- Hides the screws of a reducer in the side of a robot's wrist, and keeps dust and cables out of the gap round it.
- Datum: the reducer's outer face, z outward.
- The reducer's body is 140 mm across and stands 6 mm proud of the cast cheek. Four M4 threads lie in its face on a 130 mm circle.
- Round it the cheek has an open recess, 177 mm across, with the reducer's screws at its bottom. The cheek itself is 188 mm across.
- Reducer body, cheek and cover move together.
- No working load, only knocks; it is seen from outside and painted.
- The face of the reducer inside a 120 mm circle is closed and may stay visible.
- 400 a year.

Only the ring-shaped gap needs covering, so the part is a ring. Turning it from thick-walled 6061-T6 tube wastes less than a solid slice, and its middle stays open at 112 mm.

A counterbore of 140.2 mm, 5.5 mm deep, drops over the reducer's body and centres the cover. The skirt round it is 184 mm across, so it overlaps the 177 mm recess and stays inside the cheek's edge. It ends 0.5 mm above the cheek. The cover therefore seats on the reducer alone and can't rock on two faces.

The raised part ends 14 mm above the reducer's face and tapers from 164 to 160 mm. Four M4 heads sink 5 mm into it, with 9 mm of metal beneath them. Outer edges are chamfered, so a cable slides off instead of catching.

The part in build123d (millimetres):

```python
"""Ring cover."""

import math
from dataclasses import dataclass
from types import SimpleNamespace as Sizes
from build123d import *

CLEAR = {3: 3.4, 4: 4.5, 5: 5.5, 6: 6.6, 8: 9, 10: 11, 12: 13.5, 20: 22}
SUNK = {4: 8, 5: 10, 6: 11, 8: 15}  # counterbores
PIN_SUNK = {(16, 50): 25, (8, 24): 14, (8, 20): 10, (6, 20): 11}  # how deep dowels and diamond pins of each size are pressed in
WAVE_B = Sizes(ratio=80, od=175, t=14, pcd=158, n=12, screw=6, body=140, depth=40, out=30, out_d=118, out_pcd=88, out_n=12, out_screw=6, pilot=54, rise=3, shaft=30, bore=0, stub=(16, 21))
NOSE = Sizes(d=110, left=-40, right=48, neck=68, room=54, bearing=-65, step=-42, passage=55, front=49, dowel=(8, PIN_SUNK[8, 24]))
YOKE = Sizes(cheek=188, left=-104, right=-43, side=62, top=59, waist=128, foot=152, foot_z=124, pilot=40)
RING_COVER = Sizes(d=184, face=160, hole=112, left=-124, pcd=130)
X, Y, Z = Vector(1, 0, 0), Vector(0, 1, 0), Vector(0, 0, 1)


def sin(a):
    return math.sin(math.radians(a))


def cos(a):
    return math.cos(math.radians(a))


def tan(a):
    return math.tan(math.radians(a))


def facing(at, way, across=None):
    """The plane at a point that looks along way; across is its x."""
    way = Vector(way)
    return Plane(Vector(at), x_dir=Vector(across) if across else Y if abs(way.X) > 0.9 else X, z_dir=way)


def outline(points):
    """A face from corners (u, v); a third number is the corner's radius, or its chamfer if negative."""
    corners = []
    for before, here, after in zip(points[-1:] + points[:-1], points, points[1:] + points[:1]):
        p, size = Vector(*here[:2]), here[2] if len(here) > 2 else 0
        a, b = (Vector(*before[:2]) - p).normalized(), (Vector(*after[:2]) - p).normalized()
        half = a.get_angle(b) / 2
        leg = size / tan(half) if size > 0 else -size
        corners.append((p + a * leg, p + (a + b).normalized() * (size / sin(half) - size) if size > 0 else None, p + b * leg))
    edges = []
    for (start, middle, end), following in zip(corners, corners[1:] + corners[:1]):
        if (end - start).length > 1e-6:
            edges.append(Edge.make_three_point_arc(start, middle, end) if middle is not None else Edge.make_line(start, end))
        if (following[0] - end).length > 1e-6:
            edges.append(Edge.make_line(end, following[0]))
    face = Face(Wire(edges))
    return face if face.normal_at().Z > 0 else -face


def half_section(profile):
    """The sketch of a round piece about z, from corners (diameter, z[, radius or -chamfer])."""
    return Plane.XZ * outline([(d / 2, *rest) for d, *rest in profile])


def turned(profile, plane=Plane.XY):
    return plane * Solid.revolve(half_section(profile), 360, Axis.Z)


def on_circle(pcd, count, start=0):
    return [(pcd / 2 * cos(start + 360 * k / count), pcd / 2 * sin(start + 360 * k / count)) for k in range(count)]


@dataclass(frozen=True)
class Drill:
    """A drilled, tapped or reamed hole from its mouth along way; head is a counterbore (diameter, depth), and edge a chamfer at the mouth."""
    at: Vector
    way: Vector
    d: float
    depth: float
    kind: str = "plain"
    through: bool = False
    head: tuple = ()
    pitch: float = 0
    edge: float = 0

    @property
    def mouth(self):
        return self.head[0] if self.head else self.d

    @property
    def core(self):
        return round(round((self.d - self.pitch) * 10 + 0.01) / 10, 1) if self.kind == "tap" else self.d

    @property
    def bottom(self):
        return self.depth + (0 if self.through else 2.5 * self.pitch + (self.kind == "ream") * 1.5)

    def solid(self):
        top = [(0, -0.5), (self.mouth + 2 * self.edge + 1, -0.5), (self.mouth, self.edge)] if self.edge else [(0, -0.5), (self.mouth, -0.5)]
        top += [self.head, (self.d, self.head[1])] if self.head else []
        if self.through:
            end = [(self.d, self.depth + 0.5), (0, self.depth + 0.5)]
        else:
            end = [(self.d, self.depth), (self.core, self.depth)] * (self.kind == "tap") + [(self.core, self.bottom), (0, self.bottom + 0.3 * self.core)]
        return turned(top + end, facing(self.at, self.way))


def drilled(plane, spots, d, depth, through=True, head=(), kind="plain", pitch=0):
    """Holes at spots of a plane that looks out of the work."""
    return [Drill(plane.from_local_coords(spot), -plane.z_dir, d, depth, kind, through, head, pitch) for spot in spots]


def cleared(plane, spots, m, depth, sunk=0):
    return drilled(plane, spots, CLEAR[m], depth, head=(SUNK[m], sunk) if sunk else ())


def cut_holes(groups):
    add([hole.solid() for hole in flat(groups)], mode=Mode.SUBTRACT)


def flat(groups):
    return [item for group in (groups.values() if isinstance(groups, dict) else groups) for item in group]


def at_z(z, way=1, x=0, y=0):
    return facing((x, y, z), Z * way)


B_SEAT = NOSE.left - WAVE_B.out + WAVE_B.t  # where the B reducer's flange bears on the cheek
B_END = B_SEAT - WAVE_B.t - WAVE_B.depth  # the B reducer's outer face, where the ring cover sits
RING_T, RING_SKIRT = B_END - RING_COVER.left, B_END - YOKE.left + 0.5
RING_PROFILE = [(RING_COVER.hole, 0, -0.5), (WAVE_B.body + 0.2, 0), (WAVE_B.body + 0.2, RING_SKIRT, -0.5), (RING_COVER.d, RING_SKIRT, -0.5), (RING_COVER.d, 1, -1), (RING_COVER.face + 4, 1), (RING_COVER.face, RING_T, -1.5), (RING_COVER.hole, RING_T, -2)]
RING_HOLES = {"reducer": cleared(at_z(RING_T), on_circle(RING_COVER.pcd, 4, 45), 4, RING_T, 5)}

with BuildPart() as cover:
    revolve(half_section(RING_PROFILE), Axis.Z)
    cut_holes(RING_HOLES)

result = cover.part
```
